Inside each arm of a serving robot runs a bone that carries the tray, from the shoulder down to the elbow and forward to the wrist. Datum: the elbow, where the two axes cross at a right angle, mm.

- Top: a slit clamp block with a 22.1 bore grips it up to 271 high. Two M5 screws cross it sideways at 246 and 262.
- Front end, 171.5 ahead: a wrist block plugs in with a 17.6 spigot, 36 long, and an M5 screw from below, 20 from the end. A groove along the spigot's top, 6 wide, lets the sensor lead through.
- Worst load, down on one arm: 200 N at 302 beyond the front end, and 49 N at 165 beyond it.
- A 3.5 mm sensor lead is drawn through from end to end.
- Plastic sleeves of 36 bore surround both legs and meet in a mitre. Their axes cross 7 above the elbow point. From 100 ahead to the front end the forward sleeve's bore is only 22.4, about the tube's own axis.
- 240 a year.

Block and spigot call for tube of 22 x 2 mm, and the lead runs inside it. The question is whether that is strong enough. In the upright leg the moment is 200 x 0.4735 + 49 x 0.3365 = 111 N m. The section modulus is 577 mm³, so the stress is 193 MPa. S355 has 355, while plain S235 would leave little margin.

One bend on a mandrel makes the shape. Its radius is 44 mm on the centreline, twice the diameter. The sleeves' inner corner limits it: the tube passes there with 0.8 mm to spare, and a radius of 50 would touch.

The clamp's screws pass through 5.3 mm holes drilled sideways. They lie near the neutral axis, where they cost hardly any strength. The wrist screw's 5.5 mm hole goes through the lower wall only. Holes are drilled in a jig after bending, and the tube is zinc plated.

The part in build123d (millimetres):

```python
"""Arm tube."""

from build123d import *

CLEAR = {3: 3.4, 4: 4.5, 5: 5.5, 6: 6.6, 8: 9}
BODY_Y = 14  # column and neck
SHOULDER_Z = 1278
TUBE = 40
TUBE_WALL = 2
BLOCK = 35
BLOCK_PINS = (-8, 8)
PIN_HOLE = 5.3
ARM_Y = BODY_Y + TUBE / 2 - TUBE_WALL - BLOCK / 2
PIPE_D, PIPE_WALL, PIPE_R, PIPE_TOP, PIPE_Z, PIPE_END = 22, 2, 44, SHOULDER_Z + 17, 1024, -157  # precision tube, EN 10305-1
WRIST_PIN = 20


def rod(start, end, d):
    start, end = Vector(start), Vector(end)
    return Solid.make_cylinder(d / 2, (end - start).length, Plane(start, z_dir=end - start))


PIPE_RISE, PIPE_REACH = PIPE_TOP - PIPE_Z, ARM_Y - PIPE_END

with BuildPart() as tube:
    with BuildLine(Plane.YZ):
        FilletPolyline((0, PIPE_RISE), (0, 0), (-PIPE_REACH, 0), radius=PIPE_R)
    with BuildSketch(Plane.XY.offset(PIPE_RISE)):
        Circle(PIPE_D / 2)
        Circle(PIPE_D / 2 - PIPE_WALL, mode=Mode.SUBTRACT)
    sweep()
    for z in BLOCK_PINS:
        add(rod((-PIPE_D, 0, SHOULDER_Z + z - PIPE_Z), (PIPE_D, 0, SHOULDER_Z + z - PIPE_Z), PIN_HOLE), mode=Mode.SUBTRACT)
    add(rod((0, WRIST_PIN - PIPE_REACH, 0), (0, WRIST_PIN - PIPE_REACH, -PIPE_D), CLEAR[5]), mode=Mode.SUBTRACT)

result = tube.part
```
